Each wheel of a small robot sits directly on a gearmotor's shaft, and this part holds the motor down. Datum: the seat, directly under the motor's faceplate; distances run inboard.
- Motor: 12 wide, 10 high, 24 mm long, lying on the seat. Its gearbox has plates at 0 to 0.8 and 5.2 to 6.0 mm, with open gears between that leave the upper side corners free.
- Seat: a flat board. Two hollow spigots, 2.95 mm diameter, stand 1.2 mm proud of it, 18 mm apart across the motor and 14 mm inboard. M2 screws rise through them to 6.8 mm.
- A toothed ring of 20.6 mm bore turns about the shaft, 5 mm above the seat, over the first 6 mm. The wheel's side face lies at 7 mm.
- Loads: 0.064 N·m about the shaft, and 2 N along it either way.
- Needed: two a year.

The motor has no usable feet, so the bracket is a bridge over it, printed in PA12 with 1.3 mm walls and roof. Beside the nuts, whose pockets run on up the walls as grooves, 0.9 mm of wall is left. At 14.8 wide and 11.3 mm high its rounded upper corners lie 9.5 mm from the shaft's axis, inside the ring's 10.3 mm.

Two ears carry the screws, 14 mm inboard and clear of the wheel. They stand 0.3 mm off the seat until the screws pull them down, so the roof presses on the motor. The motor's torque puts 64/18 = 3.6 N on each ear. Sockets of 3.05 mm under the ears fit the spigots and set the wheel's direction.

Load along the shaft goes to two ribs that reach between the gearbox plates with 0.2 mm of play at each end. Small beads on the side walls overlap the motor by 0.05 mm a side and centre it. Hexagonal pockets, 3.95 mm across, grip the M2 nuts so that the screws can be driven from below.

CAD program (CadQuery, mm):

```python
"""Motor bracket."""

import math

import cadquery as cq

LEAD_IN = 0.3
MOTOR_W = 12
MOTOR_H = 10
PLATE_T, MIDDLE_PLATE = 0.8, 5.2
BRACKET_L, BRACKET_W, BRACKET_H, BRACKET_PLAY = 18, 14.8, 11.3, 0.1
EAR_W, EAR_H, EAR_GAP, NUT_FLOOR, GROOVE_TOP = 8, 4, 18, 2.6, 9
EAR_X = EAR_W / 2 - BRACKET_L
RIB_H, RIB_Z, RIB_PLAY = 0.8, 8.4, 0.2  # above the gears
PINCH = 0.3  # the ears stand so far off their seat until the screws draw the bracket down on the motor
BEAD_R, BEAD_SPOTS, BITE = 0.6, (-5.6, -16.5), 0.05  # beads centre the motor in its bracket, and grip it as the pockets grip their nuts
SPIGOT_D = 2.95
SPIGOT_UP = 2.8
BOARD_T = 1.6
M2_HOLE = 2.2

room_w, nut_af = MOTOR_W + 2 * BRACKET_PLAY, 4 - BITE

ears = (
    cq.Workplane("XY", origin=(EAR_X, 0, PINCH))
    .slot2D(EAR_GAP + EAR_W, EAR_W, 90)
    .extrude(EAR_H - PINCH)
)
room = cq.Workplane("XY", origin=(-BRACKET_L, 0, 0)).box(
    BRACKET_L, room_w, MOTOR_H, centered=(False, True, False)
)
# ribs between the gearbox's plates take the wheel's thrust
ribs = (
    cq.Workplane("XY", origin=(-(PLATE_T + MIDDLE_PLATE) / 2, 0, RIB_Z))
    .rarray(1, room_w - RIB_H, 1, 2)
    .rect(MIDDLE_PLATE - PLATE_T - 2 * RIB_PLAY, RIB_H)
    .extrude(MOTOR_H - RIB_Z)
)
bead_y = MOTOR_W / 2 + BEAD_R - BITE
beads = (
    cq.Workplane("XY", origin=(0, 0, MOTOR_H))
    .pushPoints([(x, y) for x in BEAD_SPOTS for y in (-bead_y, bead_y)])
    .circle(BEAD_R)
    .extrude(-(MOTOR_H - 2))
)
# pockets for M2 nuts
pockets = (
    cq.Workplane("XY", origin=(EAR_X, 0, NUT_FLOOR))
    .rarray(1, EAR_GAP, 1, 2)
    .polygon(6, nut_af / math.cos(math.pi / 6))
    .extrude(GROOVE_TOP - NUT_FLOOR)
)
screw_holes = (
    cq.Workplane("XY", origin=(EAR_X, 0, NUT_FLOOR))
    .rarray(1, EAR_GAP, 1, 2)
    .circle(M2_HOLE / 2)
    .extrude(-NUT_FLOOR)
)

bracket = (
    cq.Workplane("XY", origin=(-BRACKET_L, 0, PINCH))
    .box(BRACKET_L, BRACKET_W, BRACKET_H - PINCH, centered=(False, True, False))
    .edges("|X and >Z")
    .fillet(0.6)
    .union(ears)
    .cut(room)
    .union(ribs)
    .edges("|X")
    .edges(cq.selectors.BoxSelector(
        (-BRACKET_L, -room_w / 2 - 0.1, PINCH - 0.1),
        (0, room_w / 2 + 0.1, PINCH + 0.1),
    ))
    .chamfer(LEAD_IN)
    .union(beads)
    .cut(pockets)
    .cut(screw_holes)
)

# seats of the spigots
underside = cq.Workplane(cq.Plane((EAR_X, 0, PINCH), (1, 0, 0), (0, 0, -1)))
result = (
    bracket.copyWorkplane(underside)
    .rarray(1, EAR_GAP, 1, 2)
    .cskHole(SPIGOT_D + BRACKET_PLAY, SPIGOT_D + 2 * LEAD_IN, 90, depth=SPIGOT_UP - BOARD_T)
)
```
